- The robot's last piece: every tool bolts to it, up to 50 kg.
- Tool side, to ISO 9409-1-100-6-M8, is the datum face: 125 mm outside, 63 H7 pilot, six M8 on a 100 mm circle, 8 H7 pin hole on the same circle, midway between two threads.
- Gearbox side: an output disc, 76 mm across, with its face 21 mm behind the datum. Ten M6 threads on a 48 mm circle.
- The still gearbox housing starts 25 mm behind the datum; a still rim of 128 mm bore surrounds the flange.
- Peak loads: 380 N m about the axis, 610 N m tilting.
- The axis needs a visible zero mark.
- Tools are changed often, among spatter.
- 1,000 a year.

Threads and pilot wear with every tool change, so I choose steel: 42CrMo4, turned from tempered bar and blackened, which leaves the fits their size.

The ten M6 screws on a small circle are the tight spot. At class 12.9, with some 15 kN each, friction holds 10 × 15,000 × 0.15 × 0.024 = 540 N m, against 380 needed. Tilting adds 2 × 610 / (10 × 0.024) = 5.1 kN to the worst screw. Their heads sit in counterbores 6.5 mm deep below the 6 mm pilot recess, so no tool can touch them, and 8.5 mm of metal stays under each head.

The body is 24 mm thick. Its back has a 3 mm socket that centres on the 76 mm disc and still clears the gearbox housing by 1 mm. The tool threads are 15 mm deep and blind, so chips and spatter cannot reach the gearbox. A 25 mm hole goes through the middle. A shallow notch in the rim, in line with the pin hole, marks zero.

CAD program (CadQuery, mm):

```python
"""Tool flange."""

import math
import cadquery as cq

HEAD_L = 185
DRILL_POINT = math.tan(math.radians(20))
A6_CARRIER = 38
A6_FACE = 164

FLANGE_D, FLANGE_PILOT, FLANGE_RECESS, FLANGE_CIRCLE, FLANGE_PIN = 125, 63, 6, 50, 8
FLANGE_BACK = A6_FACE - HEAD_L


def spun(profile):
    """A solid of revolution about z from its half section (r, z)."""
    return cq.Workplane("XZ").polyline(profile).close().revolve(360, (0, 0, 0), (0, 1, 0))


flange = spun([
    (A6_CARRIER + 0.5, FLANGE_BACK - 3),
    (FLANGE_D / 2 - 0.5, FLANGE_BACK - 3),
    (FLANGE_D / 2, FLANGE_BACK - 2.5),
    (FLANGE_D / 2, -1),
    (FLANGE_D / 2 - 1, 0),
    (FLANGE_PILOT / 2 + 0.5, 0),
    (FLANGE_PILOT / 2, -0.5),
    (FLANGE_PILOT / 2, -FLANGE_RECESS),
    (12.5, -FLANGE_RECESS),
    (12.5, FLANGE_BACK),
    (A6_CARRIER, FLANGE_BACK),
    (A6_CARRIER, FLANGE_BACK - 2.5),
])

# A6 output screw holes and seats, 8.5 gripped under the heads
flange = (
    flange.copyWorkplane(cq.Workplane("XY", origin=(0, 0, -FLANGE_RECESS)))
    .polarArray(24, 18, 360, 10)
    .cboreHole(6.6, 11, -FLANGE_RECESS - FLANGE_BACK - 8.5)
)

# Tool screw threads, M8 x 15
thread = spun([
    (0, -17.5 - 3.4 * DRILL_POINT),
    (3.4, -17.5),
    (3.4, -15),
    (4, -15),
    (4, 0.5),
    (0, 0.5),
]).val()
threads = (
    cq.Workplane("XY")
    .polarArray(FLANGE_CIRCLE, 30, 360, 6)
    .eachpoint(lambda loc: thread.moved(loc))
)

# pin hole H7
pin_r, pin_drill_r = FLANGE_PIN / 2, (FLANGE_PIN - 0.3) / 2
pin_hole = spun([
    (0, -11 - pin_drill_r * DRILL_POINT),
    (pin_drill_r, -11),
    (pin_drill_r, -9),
    (pin_r, -9),
    (pin_r, -0.5),
    (pin_r + 1, 0.5),
    (0, 0.5),
]).translate((FLANGE_CIRCLE, 0, 0))

# A6 zero mark
zero_mark = cq.Workplane("XY", origin=(FLANGE_D / 2 + 1.8, 0, -6)).circle(2.5).extrude(7)

result = flange.cut(threads).cut(pin_hole).cut(zero_mark)
```
